- Smooth back cover of a free-flooding underwater vehicle; sun, salt water, knocks, no pressure. 60 a year.
- Datum: x to the side, y backward, z up. It closes on the back face (y = 6) of a plate whose edge runs, each side, through (x, z) = (0, 407), (64, 367), (134, 302), (172, 212), (120, 151), (69, 86), (0, 70).
- Lugs behind that edge at (±30, 396), (±124, 309), (±171, 207), (±86, 101) can hold it.
- A housing with its float and clamps, x ±58 (±68 from z = 152 to 229), z 110 to 316, back to y = 154, must lift out backward; a separate lid closes that way.
- Standing through it: batteries in cups 69 across at (±95, 264), with pillars 14 across at (±90, 304) and (±67, 308); handle feet 22 wide from (±134, 279) to (±141, 257); posts 15 x 32 at (±142, 214).
- Leads with 17 mm fittings enter at (0, 350), (±92, 141), (±95, 171).
- Trim plates, 62 wide, y 48 to 90, hang below z = 89 and must stay reachable. Below and in front of them a thruster, x -31 to 25, back to y = 70, reaches up through the bottom edge to z = 81.

With no pressure to hold, this is a skin, and at 60 a year a large smooth skin is vacuum-formed. ASA stands sun and salt water. A 4 mm sheet draws down to about 2.5 mm.

Forming asks for draft, so a 10 mm skirt leans in by 4° where the shell meets the plate. Eight screw holes in that skirt, 6 mm above the plate, meet the lugs. The dome rises 68 mm over the plate, with a hump in the middle to cover the housing.

The hump is formed whole and then routed open, 146 mm wide, so the housing lifts straight out. The openings for cups, pillars and posts leave 0.8 mm all round, except beside the lid. There, a ribbon of shell between them and the large opening would run from z = 237 to 308 on each side, narrow to 1.5, 1.0 and 0.4 mm as seen from behind, and break under the router. So it is cut away, and its thin ends with it, from z = 232 to 315: the openings run into one another, and no sharp points are left. The gap from the lid to what stands beside it is about 13 mm at its widest, which a flooded hull can bear. The side leads share a slot 18 mm wide on each side, which passes their 17 mm fittings, with a narrower slit that runs to the large opening so that the leads can be laid in. A notch 66 mm wide at the bottom bares the trim plates, clears the thruster by 2 mm at its nearest side, and floods and drains the hull.

The model, in build123d:

```python
"""Back shell, in its place on the vehicle. Side -1, with brow, chin, dish and status lamp, is the front shell, which is not built here."""

import functools
import math
from build123d import *

SIDES = (1, -1)
CLEAR = {2.2: 2.6, 2.9: 3.3, 3: 3.4, 3.9: 4.5, 4: 4.5, 5: 5.5, 8: 9, 10: 10.2}  # clearance holes
FRAME_T = 12
SEAM = FRAME_T / 2
RIM = [(0, 407), (23, 400), (45, 386), (64, 367), (81, 344), (105, 321), (134, 302), (157, 277), (169, 245), (172, 212), (164, 185),
       (144, 167), (120, 151), (101, 130), (89, 105), (69, 86), (39, 74), (0, 70)]  # top lobe, shoulder, cheek and chin
CROWN_Z = 237  # both domes are centred here
OVAL = (158, 169)  # half axes of the oval that the rim eases into toward the crown
SKIRT, DRAFT = 10, 4  # a straight, drafted skirt stands on the frame
FRONT_DEPTH, FRONT_FULL = 62, 2.1  # fullness: 2 is an ellipse, 4 nearly square
BROW = [(0, 203), (45, 207), (74, 207), (88, 192), (93, 172), (110, 156), (190, 148)]  # crease over the recessed chin
CHIN_DROP, BROW_RAMP = 0.28, 30
DISH_Z, DISH_R, DISH_RAMP, DISH_DEPTH = 312, 36, 12, 4  # shallow dish under the top recess
DECK_DEPTH, DECK_FULL = 68, (2.1, 2.8, 4.6)  # back shell, fullness toward top, flanks and chin
KEEL_RISE, KEEL_WIDTH, KEEL_TOP = 85, (24, 84), (296, 380)  # hump over the pressure housing
WALL = {-1: 3.25, 1: 2.53}  # what forming leaves of the sheet, front and back
MERIDIANS, RINGS, POLE = 96, 34, 0.025
SHELL_GAP, SEAM_GAP = 0.8, 0.2  # round all that stands in an opening of a shell, and between its rim and the frame
LEAD_WINDOW = (350, 64, 48)  # z, width, height: passes the upper leads, and a test pump down to the vent plug
KEEL_NOTCH, KEEL_NOTCH_TOP = (66, 96), 93  # width and depth: floods and drains the hull, and lays the trim weights bare
LEAD_HOLES, LEAD_HOLE_D, LEAD_SLIT = [(92, 141), (95, 171)], 18, 12  # the lower and heave leads are laid in from the hatch
HATCH = [(48, 98, 14), (72, 126, 14), (72, 234, 6), (58, 248, 6), (58, 326, 8)]  # over the pressure housing
RIBBON = [(50, 232), (95, 232), (95, 264), (67, 315), (50, 315)]  # cut away between hatch and battery, where the shell would narrow to 0.4
LUGS = [(30, 396), (124, 309), (171, 207), (86, 101)]  # on the rim
SHELL_SCREW_H, SHELL_PROUD = 6, 0.04  # over the frame; what a formed wall stands over its size
HEAVE = ((95, 122, 200), (0, 0, 1), (0, -1, 0))  # a thruster that the posts carry: centre, axis and way to its mount
PAD_Z = 14
STAY_FOOT = (67, 308)
HEAVE_POST_X = 142
HEAVE_POST = (15, 32)
HANDLE_BOLTS = [(134, 279), (141, 257)]  # through dock and frame
BATTERY_AT = (95, 264)
BATTERY_D = 62
DOCK_WALL = 3
DOCK_PLAY = 0.4
LATCH_AT = (90, 304)
DOWN = (Align.CENTER, Align.CENTER, Align.MAX)


def outline(*corners):
    """A sketch through corners, with their radii and chamfers."""
    with BuildSketch() as sketch:
        Polygon(*(c[:2] for c in corners), align=None)
        for u, v, *edge in corners:
            if edge:
                (fillet if edge[0] > 0 else chamfer)(sketch.vertices().sort_by_distance((u, v, 0))[0], abs(edge[0]))
    return sketch.sketch


def both_sides(half):
    """A closed outline from its right half; points on the centre line stand once."""
    return [*half, *((-x, *rest) for x, *rest in reversed(half) if x)]


def left_and_right(spots):
    return [(side * x, z) for side in SIDES for x, z in spots]


def across(y):
    """The plane at y, with x and z as its axes."""
    return Plane.XZ.offset(-y)


def prism(sketch, y0, y1, mode=Mode.ADD):
    """Extrudes a sketch in (x, z) from y0 to y1."""
    return extrude(sketch.moved(across(min(y0, y1)).location), amount=abs(y1 - y0), dir=(0, 1, 0), mode=mode)


def discs(spots, d):
    with BuildSketch() as sketch:
        with Locations(*spots):
            Circle(d / 2)
    return sketch.sketch


def panel(at, width, height, r):
    with BuildSketch() as sketch:
        with Locations(at):
            RectangleRounded(width, height, r)
    return sketch.sketch


def links(spots, width):
    """Round-ended bars from each spot to the next."""
    if len(spots) == 1:
        return discs(spots, width)
    with BuildSketch() as sketch:
        for a, b in zip(spots, spots[1:]):
            with Locations(((a[0] + b[0]) / 2, (a[1] + b[1]) / 2)):
                SlotCenterToCenter(math.dist(a, b), width, rotation=math.degrees(math.atan2(b[1] - a[1], b[0] - a[0])))
    return sketch.sketch


def grown(sketch, by):
    with BuildSketch() as larger:
        add(sketch)
        offset(amount=by)
    return larger.sketch


def seat(at, way):
    """Where a screw's head bears; way points out of its hole."""
    return Plane(at, z_dir=way).location


def bore(seats, d, depth):
    """Holes that go down from their seats."""
    with Locations(*seats):
        Cylinder(d / 2, depth, align=DOWN, mode=Mode.SUBTRACT)


def ease(v, start, end):
    """0 at start, 1 at end, without a kink."""
    t = min(max((v - start) / (end - start), 0), 1)
    return t * t * (3 - 2 * t)


@functools.cache
def rim_curve():
    return Edge.make_spline([Vector(x, 0, z) for x, z in [*both_sides(RIM), RIM[0]]], [Vector(1, 0, 0)] * 2, scale=False)


def rim_frame(spot):
    """On the rim next to a spot: x points out of the hull, y is the vehicle's y."""
    curve = rim_curve()
    u = min((k / 2000 for k in range(1000)), key=lambda u: (rim_points(2000)[round(u * 2000)] - Vector(abs(spot[0]), 0, spot[1])).length)
    at, along, side = curve @ u, curve % u, math.copysign(1, spot[0])
    out = Vector(-along.Z * side, 0, along.X)
    return Plane((at.X * side, 0, at.Z), x_dir=out, z_dir=out.cross(Vector(0, 1, 0))).location


@functools.cache
def rim_points(count):
    return rim_curve().positions([k / count for k in range(count)])


@functools.cache
def brow_line():
    curve = Edge.make_spline([Vector(x, 0, z) for x, z in [*((-x, z) for x, z in BROW[:0:-1]), *BROW]])
    return [(p.X, p.Z) for p in curve.positions([k / 200 for k in range(100, 201)])]


def front_height(x, z, s, up):
    """Over the skirt, at s of the way from crown to rim."""
    line = brow_line()
    a, b = min(zip(line, line[1:]), key=lambda pair: math.dist(pair[0], (abs(x), z)))
    below = ((abs(x) - a[0]) * (b[1] - a[1]) - (z - a[1]) * (b[0] - a[0])) / math.dist(a, b)
    dome = (FRONT_DEPTH - SKIRT) * (1 - s ** FRONT_FULL) ** (1 / FRONT_FULL)
    return dome * (1 - CHIN_DROP * ease(below, -BROW_RAMP / 2, BROW_RAMP / 2)) - DISH_DEPTH * ease(math.hypot(x, z - DISH_Z), DISH_R, DISH_R - DISH_RAMP)


def back_height(x, z, s, up):
    full = DECK_FULL[1] + (DECK_FULL[0 if up > 0 else 2] - DECK_FULL[1]) * up * up
    keel = KEEL_RISE * ease(abs(x), *KEEL_WIDTH[::-1]) * ease(z, *KEEL_TOP[::-1])
    return (DECK_DEPTH - SKIRT + keel) * (1 - s ** full) ** (1 / full)


@functools.cache
def skin_net(side, inset=0.0):
    """Rings of points on the front (-1) or back (1) skin, or inset from it, from the seam to the crown."""
    if inset:
        net, rings = skin_net(side), []
        for i, ring in enumerate(net):
            inward = [b - a for a, b in zip(net[max(i - 1, 0)], net[min(i + 1, len(net) - 1)])]
            rings.append([p - (ring[(k + 1) % MERIDIANS] - ring[k - 1]).cross(inward[k]).normalized() * side * inset for k, p in enumerate(ring)])
        return rings
    height, crown, rim, net = front_height if side < 0 else back_height, Vector(0, 0, CROWN_Z), rim_points(MERIDIANS), []
    normals = [(rim_curve() % (k / MERIDIANS)).cross(Vector(0, 1, 0)) for k in range(MERIDIANS)]
    steps = [(1, h) for h in (0, SKIRT / 3, 2 * SKIRT / 3)] + [(1 - (1 - POLE) * (i / RINGS) ** 2.4 * (2.1 - 1.1 * i / RINGS), None) for i in range(RINGS + 1)]
    for s, level in steps:
        ring = []
        for point, normal in zip(rim, normals):
            way, reach = (point - crown).normalized(), (point - crown).length
            oval = 1 / math.hypot(way.X / OVAL[0], way.Z / OVAL[1])
            p = crown + way * s * (oval + (reach - oval) * s ** 1.5)
            h = SKIRT + height(p.X, p.Z, s, way.Z) if level is None else level
            ring.append(p - normal * h * s ** 3 * math.tan(math.radians(DRAFT)) + Vector(0, side * (SEAM + h), 0))
        net.append(ring)
    return net


@functools.cache
def skin(side, inset=0.0):
    """The solid under a skin."""
    rings = list(skin_net(side, inset))
    for end, level in ((0, side * SEAM), (-1, sum(p.Y for p in rings[-1]) / MERIDIANS)):
        rings[end] = [Vector(p.X, level, p.Z) for p in rings[end]]
    return Solid.make_loft([Wire([Edge.make_spline(ring, periodic=True, parameters=list(range(MERIDIANS + 1)))]) for ring in rings])


def shell_screw_seats(side):
    lean = math.radians(DRAFT)
    at = (SHELL_PROUD - SHELL_SCREW_H * math.tan(lean), side * (SEAM + SHELL_SCREW_H), 0)
    return [rim_frame(lug) * seat(at, (math.cos(lean), side * math.sin(lean), 0)) for lug in left_and_right(LUGS)]


def and_mirrored(sketch):
    with BuildSketch() as pair:
        add(sketch)
        mirror(about=Plane.YZ)
    return pair.sketch


def dock_opening(gap):
    with BuildSketch() as room:
        add(discs([BATTERY_AT], BATTERY_D + 2 * (DOCK_PLAY + DOCK_WALL + gap)))
        add(grown(outline(LATCH_AT, STAY_FOOT, BATTERY_AT), 7 + gap))
    return room.sketch


def back_openings():
    """Round the hatch, the batteries, the handle's feet, the heave posts and the leads"""
    with BuildSketch() as side:
        add(dock_opening(SHELL_GAP))
        add(outline(*RIBBON))
        add(links([HANDLE_BOLTS[0], HANDLE_BOLTS[1], (HANDLE_BOLTS[1][0] + 1, HANDLE_BOLTS[1][1] - 3)], 24))
        add(panel(heave_post_at(), HEAVE_POST[0] + 2 * SHELL_GAP, HEAVE_POST[1] + 2 * SHELL_GAP, 6 + SHELL_GAP))
        add(links(LEAD_HOLES, LEAD_HOLE_D))
        add(links([LEAD_HOLES[0], (HATCH[1][0] - LEAD_SLIT, LEAD_HOLES[0][1])], LEAD_SLIT))
    with BuildSketch() as cut:
        add(and_mirrored(side.sketch))
        add(panel((0, LEAD_WINDOW[0]), *LEAD_WINDOW[1:], 10))
        add(grown(outline(*both_sides(HATCH)), SHELL_GAP))
    return cut.sketch


def keel_notch():
    return panel((0, KEEL_NOTCH[1] / 2 - 2), KEEL_NOTCH[0], KEEL_NOTCH[1] + 4, 6)


def heave_post_at():
    return HEAVE_POST_X, HEAVE[0][2] + PAD_Z


side = 1
openings = back_openings()

with BuildPart() as half:
    add(skin(side))
    add(skin(side, WALL[side]), mode=Mode.SUBTRACT)
    split(bisect_by=Plane((0, side * (SEAM + SEAM_GAP), 0), z_dir=(0, side, 0)))
    prism(openings, -200, 200, Mode.SUBTRACT)
    if side > 0:
        extrude(keel_notch(), amount=KEEL_NOTCH_TOP, mode=Mode.SUBTRACT)
    else:
        split(bisect_by=Plane((0, -SEAM - FRONT_DEPTH, 0), z_dir=(0, 1, 0)))  # the crown is flat round the status lamp
    bore([place * Pos(0, 0, 1) for place in shell_screw_seats(side)], CLEAR[3], WALL[side] + 2)

result = half.part
```
